A robot vacuum cleaner's right drive wheel has a swinging gearbox, and this is its inner half; 60,000 are needed a year. Measured from the axle line and the joint face (x rearward, y up, depth inward), it holds a bush 6 across and 3 long for the axle's tip at 0, 0; a 2 mm gear pin at 20.3, -4.3 that reaches 5.9 deep, with a 19.2 mm gear on it that reaches 2.5 deep; and half of a motor 24.2 across, 18.3 over its flats and 30.5 long, from x 32.5 at y 8.2, with an 8.2 mm worm on its shaft from x 14.3 to 26.3. The motor has a 6.4 mm boss in front and a 10 mm one behind, where its terminals stand out 8.5 mm above and below its axis. The half also closes the room of a 30.4 mm gear on the axle, which lies in the other half. It pivots at 45, -9.5 in a 7.2 mm seat centred 14.4 deep, shares a spring of 7.8 inside diameter at y 18.5 and a stop at y 22, both at x 0 and centred on the joint face, and meets three spigots, 3.6 across and 0.7 high, at -13, 16; 36, -8.6; and 58, -8.6. Worst loads are 36 N on the bush, 41 N on the pivot and 0.2 N m at the axle, in a PAO grease that is safe on ABS.

The half has to hold bearing, pin, motor and pivot in line, so one ABS moulding forms them all. It parts at the joint face, and every seat draws along the axle.

- **Walls:** 1.6 mm round the gears, with a 2 mm roof.
- **Pivot:** a hollow trunnion, 6.9 mm at its tip. 41 N act 7.4 mm from its root, on a section of about 32 mm³, which gives 10 MPa. The core keeps its wall near 1.5 mm, so it doesn't sink.
- **Bush:** pressed into a 5.95 mm seat in a boss that hangs from the roof.
- **Motor:** the pocket has 0.4 mm of play. Narrow ribs stand 0.04 mm into the flats and both ends, and crush as the halves close. The flats then take the motor's torque.
- **Spring:** half of a disc and a tapered post, whose tip is also half of the upper stop.
- **Joint:** three lugs with recesses for the spigots, and 2.6 mm holes for screws into the other half.

The part in build123d (millimetres):

```python
"""Right wheel cap."""

import math
from collections import namedtuple
from functools import cache
from build123d import *

WALL, THIN, RIB = 2, 1.6, 1.2
DRAFT, FINE_DRAFT, SHUT_DRAFT = 1, 0.6, 3  # the last on edges along which cavity and core shut
THIN_R = THIN / 2
PLAY = 0.2  # running fits of mouldings, on the diameter
WORM_M = 0.6
WORM_D = 7
WORM_WHEEL = 30
SPUR_M = 0.8
PINION = 16
WORM_OFFSET = (WORM_D + WORM_M * WORM_WHEEL) / 2
GEAR_W, GEAR_ROOM, PINION_END = 5, 0.8, 10.5
DEEP, SHALLOW, MOTOR_GAP, TAIL_EDGE = 11, 5.3, 12.2, 1.5
MOTOR_PLAY, CRUSH, CAN_R = 0.4, 0.04, 0.6  # round the can, what the ribs stand into it, and the corners of its pocket
GEAR_PIN = (2, 18)
MOTOR_BOSS = 6.4
TAIL_BOSS = (10, 2.3)
Train = namedtuple("Train", "teeth angle motor_d motor_flat motor_l poles lugs")
WHEEL_TRAIN = Train(36, -12, 24.2, 18.3, 30.5, 8.5, [(-13, 16, 129), (36, -8.6, -90), (58, -8.6, -90)])  # flat-sided size 280 motor, 67.5 to 1
WHEEL_R = 28
TYRE_Z = (16, 31)
BUSH, TIP_BUSH, BUSH_Z = (4, 7, 3), (3, 6, 3), 12.3  # ISO 2795: bore, outside, length
PIVOT = (45, -9.5)
TRUNNION_D = 7
TRUNNION_L = {DEEP: 19, SHALLOW: 16}
WHEEL_SPRING, SPRING_SEAT_Z, ARM_STOP_Z = (9, 0.6, 12.5), 46.5, 50
Screw = namedtuple("Screw", "d head pilot hole boss")
SMALL = Screw(2.2, 4.2, 1.75, 2.6, 5)
CUT = Mode.SUBTRACT
KEEP = Mode.INTERSECT
UP = (Align.CENTER, Align.CENTER, Align.MIN)


def lean(height, draft=DRAFT):
    return abs(height) * math.tan(math.radians(draft))


def polar(r, angle, centre=(0, 0)):
    return centre[0] + r * math.cos(math.radians(angle)), centre[1] + r * math.sin(math.radians(angle))


def turned(x, y, angle, z=0):
    return Pos(x, y, z) * Rot(0, 0, angle)


def peg(d, root, tip, draft=DRAFT, mode=Mode.ADD):
    """A round boss or cored hole, d across at its tip and wider by the draft at its root."""
    with Locations(Pos(0, 0, root) * Rot(0 if tip > root else 180, 0, 0)):
        if draft:
            Cone(d / 2 + lean(tip - root, draft), d / 2, abs(tip - root), align=UP, mode=mode)
        else:
            Cylinder(d / 2, abs(tip - root), align=UP, mode=mode)


def boss(d, root, tip):
    """A peg as a solid of its own."""
    with BuildPart() as solid:
        peg(d, root, tip)
    return solid.part


def bore(d, z0, z1):
    peg(d, z0, z1, 0, CUT)


def cored(d, mouth, bottom):
    """A deep hole formed by a drafted pin, d across at its bottom."""
    peg(d, mouth, bottom, FINE_DRAFT, CUT)


def lead_in(d, z, way, size=0.4):
    """The chamfer at the mouth of a hole that runs from z in the given way."""
    peg(d - 0.2, z - way * 0.1, z + way * (size + 0.1), 45, CUT)


def tapered(sketch, root, tip, draft=DRAFT):
    """A sketch at the height root, drawn out to tip and narrowing by the draft."""
    solid = Solid.extrude(sketch.face(), (0, 0, abs(tip - root)))
    if draft:
        solid = solid.draft(solid.faces().sort_by(Axis.Z)[1:-1], Plane.XY, draft)
    return Pos(0, 0, root) * (solid if tip > root else solid.mirror(Plane.XY))


def oblong(w, l, r, grow=0):
    with BuildSketch() as plan:
        if r:
            RectangleRounded(w + 2 * grow, l + 2 * grow, r + grow)
        else:
            Rectangle(w + 2 * grow, l + 2 * grow)
    return plan.sketch


def pad(w, l, r, root, tip, draft=DRAFT, mode=Mode.ADD):
    """A block, rib or pocket, w by l with corners r at its tip and wider by the draft at its root."""
    add(tapered(oblong(w, l, r, lean(tip - root, draft)), root, tip, draft), mode=mode)


def spun(*points):
    """A solid of revolution about z through (radius, height) points; a third size rounds that corner."""
    with BuildPart() as body:
        with BuildSketch(Plane.YZ) as section:
            Polygon(*[point[:2] for point in points], align=None)
            for r, z, corner in (point for point in points if len(point) > 2):
                fillet(section.vertices().sort_by_distance((r, z))[0], corner)
        revolve(axis=Axis.Z)
    return body.part


def level(body, z):
    """The edges that lie at the height z."""
    return [edge for edge in body.edges() if all(abs((edge @ t).Z - z) < 0.001 for t in (0, 0.3, 1))]


def footed(part, z, r, way=1):
    """Each wall, rib or boss of the part as it stands on the level z, with a fillet round its foot; with way -1, as it hangs from it."""
    plate = Solid.make_box(400, 400, 40, Plane((-200, -200, z - 20 - 20 * way)))
    stood = [plate.fuse(solid) for solid in part.solids()]
    return [body.fillet(r, [edge for edge in level(body, z) if edge.length < 399]).cut(plate) for body in stood]


def train_places(train):
    """The compound gear's centre, the worm's height and the motor's face."""
    centre = polar(SPUR_M * (PINION + train.teeth) / 2, train.angle)
    return centre, centre[1] + WORM_OFFSET, centre[0] + MOTOR_GAP


WORM_TIP_D = WORM_D + 2 * WORM_M


def lug(place, width, height):
    """An ear at (x, y) that reaches back into the wall, which lies against its angle."""
    with Locations(turned(*place) * Pos(-1.6, 0)):
        pad(width + 3.2, width, width / 2 - 0.05, 0, height)


def motor_notches(train):
    """For the motor's two bosses, and a slot in which its terminals stand free."""
    _, worm_y, face = train_places(train)
    with BuildPart() as notches:
        for x, d in ((face - 1, MOTOR_BOSS + 0.1), (face + train.motor_l + 1, TAIL_BOSS[0] + MOTOR_PLAY)):
            with Locations((x, worm_y)):
                Cylinder(d / 2, 4, rotation=(0, 90, 0))
        with Locations((face + train.motor_l + 1, worm_y)):
            pad(3.6, 2 * train.poles + 2.4, 0, -1, 1.8, SHUT_DRAFT)
        with Locations((face + train.motor_l / 2, worm_y)):
            pad(train.motor_l + 5, 40, 0, -1, TAIL_BOSS[0] / 2 + 1, SHUT_DRAFT, KEEP)
    return notches.part


def gearbox_half(train, depth, ears=()):
    """The walls round gears, worm and motor, rising from the parting to depth; the deep half takes the screws."""
    centre, worm_y, face = train_places(train)
    output_d, compound_d = SPUR_M * (train.teeth + 2) + 2 * GEAR_ROOM, WORM_M * (WORM_WHEEL + 2) + 2 * GEAR_ROOM
    deep, middle, roof = depth == DEEP, (face + train.motor_l / 2, worm_y), (train.motor_flat + MOTOR_PLAY) / 2

    def rooms(wall, root, top):
        with BuildPart() as room:
            peg(output_d + 2 * wall, root, top)
            with Locations(centre):
                peg(compound_d + 2 * wall, root, top)
            with Locations((centre[0] + 1.2, worm_y)):
                pad(compound_d - 2.8 + 2 * wall, WORM_TIP_D + 2 + 2 * wall, 1 + wall, root, top)
            fillet(level(room, top), THIN_R + wall / 2)
        return room.part

    def barrel(wall, root):
        length, r = train.motor_l + MOTOR_PLAY + 2 * wall, (train.motor_d + MOTOR_PLAY) / 2 + wall
        with BuildPart() as can, Locations(middle):
            pad(length, 40, 0, root, roof + wall, FINE_DRAFT)
            if wall:
                chamfer(can.edges().group_by(Axis.Z)[-1].sort_by(Axis.X)[-1], TAIL_EDGE)
                with Locations((length / 2 + r - TAIL_EDGE - 30, 0)):
                    Cone(60, 0, 60, rotation=(0, 90, 0), mode=KEEP)
            Cylinder(r, 60, rotation=(0, 90, 0), mode=KEEP)
            if not wall:
                fillet([edge for edge in can.edges() if edge.center().Z > 0 and edge.bounding_box().size.X < 1], CAN_R)
        return can.part

    with BuildPart() as half:
        add([rooms(THIN, 0, depth + WALL), barrel(THIN, 0)])
        for place in train.lugs:
            lug(place, SMALL.boss, WALL)
            if deep:
                with Locations(turned(*place)):
                    peg(SMALL.boss, 0, 7)
                    with Locations((-3, 0)):
                        pad(3.6, WALL, 0, 0, 6.5)
        for place, width, height in ears:
            lug(place, width, height)
        add([rooms(0, -1, depth), barrel(0, -1), motor_notches(train)], mode=CUT)

        # Crush ribs: the screws clamp them on the can's flats, which take its torque, and against both its ends
        with Locations(middle), GridLocations(1, 0.6 * train.motor_flat, 1, 2):
            pad(train.motor_l - 4, 0.5, 0, roof + 0.3, train.motor_flat / 2 - CRUSH, 30)
            with GridLocations(train.motor_l + RIB - 2 * CRUSH, 1, 2, 1):
                add(spun((0, roof - 3), (RIB / 2 - 0.3, roof - 3), (RIB / 2, roof - 2), (RIB / 2, roof + 0.3), (0, roof + 0.3)))

        # Seat of the gear pin
        end = PINION_END if deep else GEAR_W / 2
        with Locations(centre):
            peg(5, depth + 1, end + PLAY)
            bore(GEAR_PIN[0] + 0.05, 0, DEEP + 1.1 if deep else GEAR_PIN[1] - DEEP - 0.9)

        # Screws, each in a spigot that locates the halves
        with Locations(*[place[:2] for place in train.lugs]):
            if deep:
                peg(3.6, 1, -0.7, 5)
                cored(SMALL.pilot - 0.05, -1, 5.8)
            else:
                peg(3.8, -0.1, 0.9, 5, CUT)
                bore(SMALL.hole, 0, WALL + 1)
    return half.part


def wheel_box_half(depth):
    seat, stop = SPRING_SEAT_Z - WHEEL_R, ARM_STOP_Z - WHEEL_R
    with BuildPart() as spring_seat:
        with Locations(Rot(-90, 0, 0)):
            peg(WHEEL_SPRING[0] + 2, seat - 1.9, seat, 0)
            peg(WHEEL_SPRING[0] - 2.6, seat - 1, stop, 8)
        split(bisect_by=Plane.XY)
    with BuildPart() as gussets:  # between the trunnion and the motor's barrel
        with Locations((PIVOT[0], PIVOT[1] + 5.8)), GridLocations(4.6, 1, 2, 1):
            pad(THIN - 0.2, 10.6, 0, 1, WHEEL_TRAIN.motor_flat / 2 + 1)
        with Locations((PIVOT[0], train_places(WHEEL_TRAIN)[1])):
            Cylinder((WHEEL_TRAIN.motor_d + THIN) / 2, 10, rotation=(0, 90, 0), mode=CUT)
    with BuildPart() as half:
        add(gearbox_half(WHEEL_TRAIN, depth, [((*PIVOT, -90), TRUNNION_D + 0.6, 7)]))
        add([spring_seat.part, gussets.part])
        with Locations(PIVOT):
            peg(TRUNNION_D - 0.1, 6, TRUNNION_L[depth], FINE_DRAFT)
            peg(3.8, TRUNNION_L[depth] + 1, WALL, FINE_DRAFT, CUT)
        (inner, outer, length), mouth, bottom = (BUSH, BUSH_Z + BUSH[2], PINION_END + PLAY) if depth == DEEP else (TIP_BUSH, 0, depth + WALL)
        way = math.copysign(1, bottom - mouth)
        add(footed(boss(outer + 2 * THIN, depth + 1, mouth), depth + WALL * (depth == DEEP), THIN_R, -way))
        peg(outer + 2 * THIN, depth + 1, bottom)
        if depth == DEEP:
            guard = spun((6.9, depth + 1), (8.4, depth + 1), (8.3, TYRE_Z[0] + 2), (7, TYRE_Z[0] + 2))  # keeps hair out
            add(footed(guard, depth + WALL, THIN_R))

        # Seat of the bush, which lies between a shoulder and the hub of the wheel or gear
        cored(inner + 0.8, mouth, bottom + way)
        bore(outer - 0.05, mouth - way, mouth + way * length)
        lead_in(outer - 0.05, mouth, way, 0.3)
    return half.part


@cache
def make_right_wheel_cap():
    return wheel_box_half(SHALLOW)


result = make_right_wheel_cap()
```
